- Carries the free side of a small tilting camera and leads its wires out along the tilt axis.
- Measured along that axis from the camera's centre, in mm.
- Camera: a Ø4.0 hole from 6.7 to 9.7.
- Ball bearing 4 x 7 x 2.5: from 11.2 to 13.7; the inner ring is 5.1 across, and nothing on the pivot may touch the outer ring.
- A cover closes the space at 16.2.
- Wires: eight of Ø0.39, in two bundles of four, each about 0.95 across. Their plugs are already on; they pass the bare bearing but no smaller hole.
- Motion: 115° of tilt, with the inner ring.
- Load: a 6 g camera, shared with the motor opposite; 0.3 N in a hard landing.
- 100,000 a year.

The plugs pass the bearing but not a bore inside it, so the pivot has to go round the wires afterwards. I make it a slit tube: a 1.0 mm slot along its whole length lets in one bundle after the other.

The outside is 3.92 mm, which leaves a film of glue in the 4.0 mm bearing and camera hole. The bore is 2.1 mm, narrowing slightly for draft, and the two bundles stacked take about 1.9 mm. That leaves a wall of 0.9 mm, ample for 0.3 N. The shaft is 7.0 mm long, from the bearing's outer face to the inner end of the camera's hole, with a bevelled tip to find its way.

A flange 5.0 mm across and 0.9 mm thick stops against the inner ring only and ends well short of the cover. Injection moulding in PC-ABS forms tube, flange and slit in one shot, gated at the flange.

The model, in build123d:

```python
"""Idler pivot. z = 0 is the bearing's outer face, 13.7 from the camera's centre, and z runs toward the camera."""

import math
from build123d import *

WALL = 1.0
THIN = 0.9
GLUE_PLAY = 0.08
CHEEK_IN = 10.1
HUB_D = 4
IDLER_BEARING = (4, 7, 2.5)  # MR74
TRUNNION_IN = 6.7
IDLER_BORE = 2.1
IDLER_SLIT = 1
END = Plane(origin=(0, 0, 0), x_dir=(1, 0, 0), z_dir=(0, -1, 0))  # outlines in (x, z), levels along -y


def slope(degrees):
    return math.tan(math.radians(degrees))


def outline(corners, inset=0.0):
    """The closed wire through corners with their radii, moved inward by inset."""
    if sum(a[0] * b[1] - b[0] * a[1] for a, b in zip(corners, corners[1:] + corners[:1])) < 0:
        corners = corners[::-1]
    spots, bends = [Vector(c[0], c[1]) for c in corners], []
    for k, (spot, corner) in enumerate(zip(spots, corners)):
        come, go = (spot - spots[k - 1]).normalized(), (spots[(k + 1) % len(spots)] - spot).normalized()
        turn = math.atan2(come.cross(go).Z, come.dot(go))
        spot += Vector(-come.Y - go.Y, come.X + go.X) * (inset / (1 + come.dot(go)))
        radius = max(corner[2] - inset * math.copysign(1, turn), 0.2) if len(corner) > 2 else 0
        run = radius * math.tan(abs(turn) / 2)
        bends.append((spot - come * run, radius and spot + (go - come).normalized() * radius * (1 / math.cos(turn / 2) - 1), spot + go * run))
    edges = []
    for (start, middle, end), following in zip(bends, bends[1:] + bends[:1]):
        if isinstance(middle, Vector):
            edges.append(Edge.make_three_point_arc(start, middle, end))
        if (following[0] - end).length > 1e-6:
            edges.append(Edge.make_line(end, following[0]))
    return Wire(edges)


def through(sections, on=Plane.XY):
    """The ruled solid through sections (corners, level, inset)."""
    return Solid.make_loft([outline(corners, inset).moved(on.location * Pos(0, 0, level)) for corners, level, inset in sections], ruled=True)


def stack(corners, levels, on=Plane.XY):
    """One outline, lofted through levels (level, inset)."""
    return through([(corners, level, inset) for level, inset in levels], on)


def prism(corners, start, end, draft=0.0, inset=0.0, on=Plane.XY):
    """An outline extruded from start to end, narrowing by draft."""
    if draft:
        return stack(corners, [(start, inset), (end, inset + abs(end - start) * slope(draft))], on)
    return Solid.extrude(Face(outline(corners, inset).moved(on.location * Pos(0, 0, start))), on.z_dir * (end - start))


def oblong(u0, u1, v0, v1, radius=0):
    return [(u, v, radius) if radius else (u, v) for u, v in ((u0, v0), (u1, v0), (u1, v1), (u0, v1))]


def block(x0, x1, y0, y1, z0, z1, draft=0.0, radius=0):
    return prism(oblong(x0, x1, y0, y1, radius), z0, z1, draft)


def turned(profile):
    """A profile (r, z) revolved about z."""
    return Solid.revolve(Face(outline(profile).moved(END.location)), 360, Axis.Z)


def cut(*shapes):
    add(list(shapes), mode=Mode.SUBTRACT)


r, bore, long = (HUB_D - GLUE_PLAY) / 2, IDLER_BORE / 2, CHEEK_IN + WALL + 0.1 + IDLER_BEARING[2] - TRUNNION_IN
with BuildPart() as part:
    add(turned([(bore, -THIN), (2.5, -THIN), (2.5, 0), (r, 0), (r, long - 0.3), (r - 0.25, long), (bore - (long + THIN) * slope(0.5), long)]))
    cut(block(-3, 0, -IDLER_SLIT / 2, IDLER_SLIT / 2, long, -THIN, -0.5))

result = part.part
```
